- Keeps the two taper bearings of a robot's elbow at the right distance and sets their preload of 0.03 mm.
- The inner rings' facing ends are nominally 59.75 mm either side of the elbow's middle. Each end face is flat from 62 to 70 mm in diameter; inside that the bore is chamfered.
- A 59.98 mm journal enters from each side, up to 42 mm from the middle, after the spacer is in place. An M20 tie rod runs through.
- The tie rod clamps rings and spacer with about 75 kN.
- Grease must stay in the bearings. The hub has 100 mm seats for shaft seals, 47 to 57 mm from the middle.
- The hub turns 140° around the spacer.
- One per robot, 600 a year.

A plain tube can space the bearings and also be the surface the seals run on. At 70 mm outside it matches the inner rings' faces and takes a standard 70 × 100 × 10 seal. The seals also hold it in the hub until the journals arrive, and the 60.2 mm bore lets those slide in.

It is turned from hollow 42CrMo4 bar, with a tapered nose at both ends to open the seal lips. The nominal length is 119.5 mm; the last cut is ground after the bearings have been gauged in their hub, which sets the preload.

The narrowed end faces meet the rings from 62 to 66 mm in diameter, on about 400 mm², so 75 kN makes 187 MPa, well below the steel's yield. The clamp also shortens the tube by about 0.04 mm, which the grinding must allow for.

The noses start at 66 mm, as ISO 6194 asks on a 70 mm shaft. Starting at 68 mm would leave more face for the rings but miss that by 2 mm, and a seal lip could catch on the edge. At 30° each nose is 3.5 mm long and reaches only 0.75 mm under its seal, so the lip runs on the full 70 mm.

CAD program (FreeCAD, mm):

```python
"""Elbow spacer, along z from one end at 0; the elbow's middle is at z = 59.75."""

import FreeCAD as App
import Part
from FreeCAD import Vector

WIDE_SLIP = 0.2
# 32212
ELBOW_BEARING_BORE = 60
ELBOW_BEARING_WIDTH = 29.75
ELBOW_BEARING_CONE_W = 28
ELBOW_CUP_Y = 58
SEAL_D = 70


def bored(d, start, end, lead):
    """The outline of a plain bore with a lead-in at both ends."""
    return [(d / 2 + lead, start), (d / 2, start + lead), (d / 2, end - lead), (d / 2 + lead, end)]


def seal_nosed(d, start, end, rise):
    """The outline with a lead-in of 30 degrees at both ends, for a seal's lip; rise is what it takes off the radius."""
    r = d / 2
    return [(r - rise, start), (r, start + 1.75 * rise), (r, end - 1.75 * rise), (r - rise, end)]


def turned(outside, inside):
    """A turned piece from its half section; both outlines run upward."""
    points = [Vector(r, 0, z) for r, z in [*outside, *reversed(inside)]]
    face = Part.Face(Part.makePolygon(points + points[:1]))
    return face.revolve(Vector(0, 0, 0), Vector(0, 0, 1), 360)


ELBOW_SPACER_L = 2 * (ELBOW_CUP_Y + ELBOW_BEARING_WIDTH - ELBOW_BEARING_CONE_W)
ELBOW_SPACER = seal_nosed(SEAL_D, 0, ELBOW_SPACER_L, 2), bored(ELBOW_BEARING_BORE + WIDE_SLIP, 0, ELBOW_SPACER_L, 0.5)

result = turned(*ELBOW_SPACER)
Part.show(result)
```
